The loader's arm swings on a 35 mm pin that crosses the hull. Each hull wall is only 10 mm thick, so the pin needs more support on the wall's inner side, and it must be kept from turning or sliding out. Design that support.

Measure from the wall's inner face, inwards along the pin. At 21 mm stands the flange of the arm's bush, with a rubber seal of 58 mm outside diameter round it. The seal rubs on your piece and wants a gap of about 1 mm. An M8 × 80 bolt with a 9.2 mm lock nut passes square through the pin's axis at 10 mm.

The arm presses the pin with up to 31 kN a side. Mud and water reach the place. We need 240 a year.

The pin needs length to bear on, and the seal needs a flat face to run on. A plain ring does both. It is turned from S355 bar, which welds to the wall without trouble.

It is 20 mm long, which leaves the 1 mm gap at the seal. Together with the wall the pin bears on 30 mm: 31 kN ÷ (35 × 30) = 30 MPa. The outside diameter is 68 mm. That gives the 58 mm seal a full track with 4 mm of flat face to spare all round, and the M8 × 80 bolt reaches well through its nut: 68 + 9.2 = 77.2 mm, so 2.8 mm stands out. At 70 mm only 0.8 mm would, which is less than one 1.25 mm thread: the bolt's tapered tip would lie in the nut's locking ring, which would then grip poorly.

The bolt's 9 mm hole crosses the ring at mid-length and leaves 5.5 mm of steel on either side. The corners of the bolt's head and nut come within 2.5 mm of the wall, where a fillet weld all round would keep them from seating. So the weld stops 12 mm short of the bolt's axis on both sides, at the head and at the nut. The bore is reamed to 35 mm in line with the opposite one after welding, since the weld pulls it. A ring turned to the finished size would leave the reamer nothing to cut, so its bore is first made 34 mm, and the wall's designer is asked for a 34 mm hole too. Both ends have 1 mm chamfers inside and out. The reamer leaves 0.5 mm of the inner ones, so the pin still enters easily and the seal isn't cut.

The model, in FreeCAD, shows the ring as turned and drilled, before it is welded and reamed:

```python
"""Pivot boss."""

import FreeCAD as App
import Part
from FreeCAD import Vector

CLEAR = {3: 3.4, 4: 4.5, 5: 5.5, 6: 6.6, 8: 9, 10: 11, 12: 13.5, 16: 17.5}  # clearance holes, ISO 273 medium
PIVOT_D = 35
REAMING = 1  # left in the bore, and cut after welding
BOSS_L = 20
PIVOT_BOSS_D = 68


def half(profile):
    """The half section (radius, z) of a round piece."""
    points = [Vector(r, 0, z) for r, z in profile]
    return Part.Face(Part.makePolygon(points + points[:1]))


def tube(bore, d, z0, z1, edge):
    """The half section of a sleeve with broken edges."""
    a, b = bore / 2, d / 2
    return [(a, z0 + edge), (a + edge, z0), (b - edge, z0), (b, z0 + edge), (b, z1 - edge), (b - edge, z1), (a + edge, z1), (a, z1 - edge)]


# The weld to the hull's wall stops 12 mm short of the bolt's axis on both sides, at the head and at the nut
PIVOT_BOSS = tube(PIVOT_D - REAMING, PIVOT_BOSS_D, 0, BOSS_L, 1)

boss = half(PIVOT_BOSS).revolve(Vector(0, 0, 0), Vector(0, 0, 1), 360)
bolt_hole = Part.makeCylinder(CLEAR[8] / 2, 80, Vector(-40, 0, BOSS_L / 2), Vector(1, 0, 0))

result = boss.cut(bolt_hole)
Part.show(result)
```
